Design the cap that keeps a servo motor's front ball bearing in its bracket. The datum is the motor's mounting face, with positive stations into the motor.

The bracket has a recess 100 across with its floor at 2, and three M5 threads, 11 deep, on an 88 circle from 30°. Its pilot ends at -6, and nothing may stand beyond that. The bearing's outer ring is 62 across and starts at 7; a 50 x 62 shim, nominally 0.2 thick, lies on it. The ring must be held so firmly that it can't creep, and a spring pushes it forward with 125 N. The 30 mm shaft turns at up to 5000 rpm. It carries a circlip from 5.5 to 7 that sweeps 40 across.

Some customers add a 30 x 45 x 5 shaft seal from outside. We need 6000 caps a year.

The ring must be clamped, yet everything on the shaft must run free. A spigot 61.9 across therefore reaches back to 6.8 and presses through the shim on the outer ring only. Inside it a 54 mm hollow clears the circlip by 1 mm lengthwise, and a 32 mm hole leaves 1 mm round the shaft.

The front is at -5.5, half a millimetre inside the pilot's end. Counterbores 5.6 deep sink an M5 head with a 0.6 mm washer flush. A 45 mm seat runs down to a floor at 2 for the optional seal.

A solid plate 7.5 mm thick would cool slowly in the die. Pockets 4 mm deep leave a 3.5 mm floor, stiffened by twelve radial ribs, three of which run into the screw bosses. The cap is die-cast in A380. The spigot, back face, seal seat and rim are then turned, because they set the clamp, the centring and the seal.

The part in build123d (millimetres):

```python
"""Bearing cap."""

from functools import cache
from math import cos, radians, sin
from build123d import *

STOCK = 0.5  # left on castings for machining
LEAD_IN = 0.5
CLEARANCE = {3: 3.4, 4: 4.5, 5: 5.5, 6: 6.6}
FRONT_LIP_R = 27
FRAME_AT = 14
CAP_D, CAP_AT, CAP_BACK_AT, CAP_FLOOR_AT = 100, -5.5, 2, 4.5
SEAL_SEAT_D, CAP_HOLE_D, CAP_PLAY = 45, 32, 0.2
CAP_PCD, CAP_ANGLE, CAP_BORE_D, CAP_BORE_DEPTH, CAP_BOSS_R = 88, 30, 9.5, 5.6, 6.3
POCKETS, POCKET_IN_R, POCKET_OUT_R, POCKET_DEPTH, POCKET_DRAFT, CAP_RIB, RIB_BLEND = 12, 25.5, 47, 4, 12, 2.2, 0.6
FRONT_BEARING, FRONT_BEARING_AT = (30, 62, 16, 40), 7
SHIM_T = 0.2  # picked in steps of 0.05, so that the seated cap nips the front bearing's outer ring by 0.03 to 0.08
SHIM_AT = FRONT_BEARING_AT - SHIM_T


def polar(radius, angle):
    return radius * cos(radians(angle)), radius * sin(radians(angle))


def bolt_circle(pcd, count, start):
    return [polar(pcd / 2, start + k * 360 / count) for k in range(count)]


CAP_HOLES = bolt_circle(CAP_PCD, 3, CAP_ANGLE)


def half_section(points, rounds=()):
    """A section to revolve, through (radius, z) points; rounds are (point, fillet radius)."""
    with BuildSketch() as section:
        Polygon(*points, align=None)
        for point, radius in rounds:
            fillet(section.vertices().sort_by_distance((*point, 0))[0], radius)
    return Plane.XZ * section.sketch


def discs(points, diameter, z):
    with BuildSketch(Plane.XY.offset(z)) as sketch:
        with Locations(*points):
            Circle(diameter / 2)
    return sketch.sketch


def entries(points, z, from_below=False):
    """Where holes enter the face at z."""
    return [Location((*point, z), (180 * from_below, 0, 0)) for point in points]


@cache
def cast_bearing_cap():
    spigot, back = FRONT_BEARING[1] / 2 + STOCK, CAP_BACK_AT + STOCK
    with BuildPart() as casting:
        revolve(half_section([
            (SEAL_SEAT_D / 2 - 0.4, CAP_AT), (CAP_D / 2 + STOCK, CAP_AT), (CAP_D / 2 + STOCK / 2, back), (spigot + 0.2, back),
            (spigot, SHIM_AT + STOCK), (FRONT_LIP_R + 0.3, SHIM_AT + STOCK), (FRONT_LIP_R, CAP_FLOOR_AT),
            (CAP_HOLE_D / 2 + 0.2, CAP_FLOOR_AT), (CAP_HOLE_D / 2, CAP_BACK_AT - STOCK), (SEAL_SEAT_D / 2 - 0.8, CAP_BACK_AT - STOCK)],
            [((FRONT_LIP_R, CAP_FLOOR_AT), 1)]), Axis.Z)
        with BuildSketch(Plane.XY.offset(CAP_AT)) as pockets:
            Circle(POCKET_OUT_R)
            Circle(POCKET_IN_R, mode=Mode.SUBTRACT)
            with PolarLocations(CAP_D / 3, POCKETS):
                Rectangle(CAP_D / 3, CAP_RIB, mode=Mode.SUBTRACT)
            with Locations(*CAP_HOLES):
                Circle(CAP_BOSS_R, mode=Mode.SUBTRACT)
            fillet(pockets.vertices(), 1.8)
        extrude(amount=POCKET_DEPTH, taper=POCKET_DRAFT, mode=Mode.SUBTRACT)
        floor = CAP_AT + POCKET_DEPTH
        fillet([e for f in casting.faces().filter_by(Plane.XY).filter_by_position(Axis.Z, floor - 0.01, floor + 0.01) for e in f.edges()], 0.8)
        mouths = casting.faces().sort_by(Axis.Z)[0].inner_wires()
        fillet([e for mouth in mouths if mouth.center(CenterOf.MASS).length > POCKET_IN_R for e in mouth.edges()], RIB_BLEND)
        extrude(discs(CAP_HOLES, CAP_BORE_D - 0.6, CAP_AT), amount=CAP_BORE_DEPTH - STOCK, taper=4, mode=Mode.SUBTRACT)
    return casting.part


spigot, seat = (FRONT_BEARING[1] - CAP_PLAY / 2) / 2, SEAL_SEAT_D / 2
with BuildPart() as cap:
    add(cast_bearing_cap())
    Cylinder((CAP_D - CAP_PLAY) / 2, CAP_D, mode=Mode.INTERSECT)
    revolve(half_section([(0, CAP_AT), (seat + 0.3, CAP_AT), (seat, CAP_AT + 0.3), (seat, CAP_BACK_AT), (0, CAP_BACK_AT)]), Axis.Z, mode=Mode.SUBTRACT)
    # Back face and the spigot that clamps the bearing
    revolve(half_section([
        (CAP_D, CAP_BACK_AT), (spigot, CAP_BACK_AT), (spigot, SHIM_AT - LEAD_IN), (spigot - LEAD_IN, SHIM_AT),
        (0, SHIM_AT), (0, FRAME_AT), (CAP_D, FRAME_AT)]), Axis.Z, mode=Mode.SUBTRACT)
    with Locations(*entries(CAP_HOLES, CAP_AT, from_below=True)):
        CounterBoreHole(CLEARANCE[5] / 2, CAP_BORE_D / 2, CAP_BORE_DEPTH)

result = cap.part
```
